We want one reduction gear that can fill four places in a toy's gear train.

In each place a 12-tooth pinion drives it: module 0.5, 20°, shifted outward by 0.3 module, at 13 mm between axes. In three places its output drives the wheel of the next stage, again at 13 mm. That wheel is 2 mm wide, and its back lies 2.5 mm further along than this gear's back. In the fourth the output drives a 24-tooth crown gear, with 1.1 mm of tooth in contact.

Three of the gears run free on fixed 2 mm steel pins. One must sit fast on a 2.2 mm shaft. The housing leaves a radius of 10.95 mm and 5.1 mm between bosses.

Worst load: 4.8 N at the crown gear, with the motor stalled. Top speed is about 840 rpm, with grease at assembly only. That makes 800,000 a year.

The centre distance settles the wheel: 2 × 13 / 0.5 − 12 = 40 teeth. A second 12-tooth pinion on its face makes every stage between these wheels 40 to 12; the one to the crown gear is 24 to 12. Twelve teeth would be undercut, so the pinion is shifted outward by 0.3 module and the wheel inward by the same, which keeps the 13 mm.

Acetal runs on steel with little grease and moulds the teeth to size. At 800,000 a year, cutting them makes no sense. The worst tooth carries about 4.8 / (1.1 × 0.5 × 0.3) = 29 MPa, with 0.3 as its form factor.

The wheel is 2 mm wide and the pinion 2.8, which covers the next wheel with 0.5 and 0.3 mm to spare. The total of 4.8 leaves 0.3 mm of end play. The bore is 2.15 mm: 0.15 loose on the pins and 0.05 tight on the 2.2 mm shaft. Lead-ins at both ends help it on.

The model, in CadQuery:

```python
"""Compound gear."""

import math
import cadquery as cq

MODULE, PRESSURE, SHIFT, BACKLASH = 0.5, math.radians(20), 0.3, 0.1
PINION_TEETH = 12
WHEEL_TEETH = 40
WHEEL_FACE = 2
PINION_FACE = 2.8
RUN_BORE = 2.15


def turned(profile):
    """A profile of (radius, z), revolved about Z."""
    return cq.Workplane("XZ").polyline(profile).close().revolve(360, (0, 0, 0), (0, 1, 0))


def tooth_half_angle(teeth, shift, radius):
    """Half the angle that an involute tooth takes up at this radius."""
    pitch_r, involute = MODULE * teeth / 2, lambda a: math.tan(a) - a
    thick = MODULE * (math.pi / 2 + 2 * shift * math.tan(PRESSURE)) - BACKLASH / 2
    return thick / (2 * pitch_r) + involute(PRESSURE) - involute(math.acos(min(1, pitch_r * math.cos(PRESSURE) / radius)))


def spur(teeth, shift, z0, z1):
    """Involute teeth from z0 to z1; pinions are shifted outward and wheels inward."""
    pitch_r = MODULE * teeth / 2
    root, tip = pitch_r + MODULE * (shift - 1.25), pitch_r + MODULE * (shift + 1)
    start = max(root, pitch_r * math.cos(PRESSURE))
    middle = (start + tip) / 2

    def spot(r, s, k):
        angle = 2 * math.pi * k / teeth + s * tooth_half_angle(teeth, shift, r)
        return r * math.cos(angle), r * math.sin(angle)

    outline = cq.Workplane("XY", origin=(0, 0, z0)).moveTo(*spot(root, 1, -1))
    for k in range(teeth):
        outline = outline.lineTo(*spot(root, -1, k))
        if start > root:
            outline = outline.lineTo(*spot(start, -1, k))
        outline = (
            outline.threePointArc(spot(middle, -1, k), spot(tip, -1, k))
            .lineTo(*spot(tip, 1, k))
            .threePointArc(spot(middle, 1, k), spot(start, 1, k))
        )
        if start > root:
            outline = outline.lineTo(*spot(root, 1, k))
    return outline.close().extrude(z1 - z0)


def bore(d, z0, z1, lead=0.25):
    """A shaft's bore with a lead-in at each end."""
    return turned([(0, z0 - 1), (d / 2 + lead, z0 - 1), (d / 2 + lead, z0), (d / 2, z0 + lead), (d / 2, z1 - lead), (d / 2 + lead, z1), (d / 2 + lead, z1 + 1), (0, z1 + 1)])


result = (
    spur(WHEEL_TEETH, -SHIFT, 0, WHEEL_FACE)
    .union(spur(PINION_TEETH, SHIFT, WHEEL_FACE, WHEEL_FACE + PINION_FACE))
    .cut(bore(RUN_BORE, 0, WHEEL_FACE + PINION_FACE))
)
```
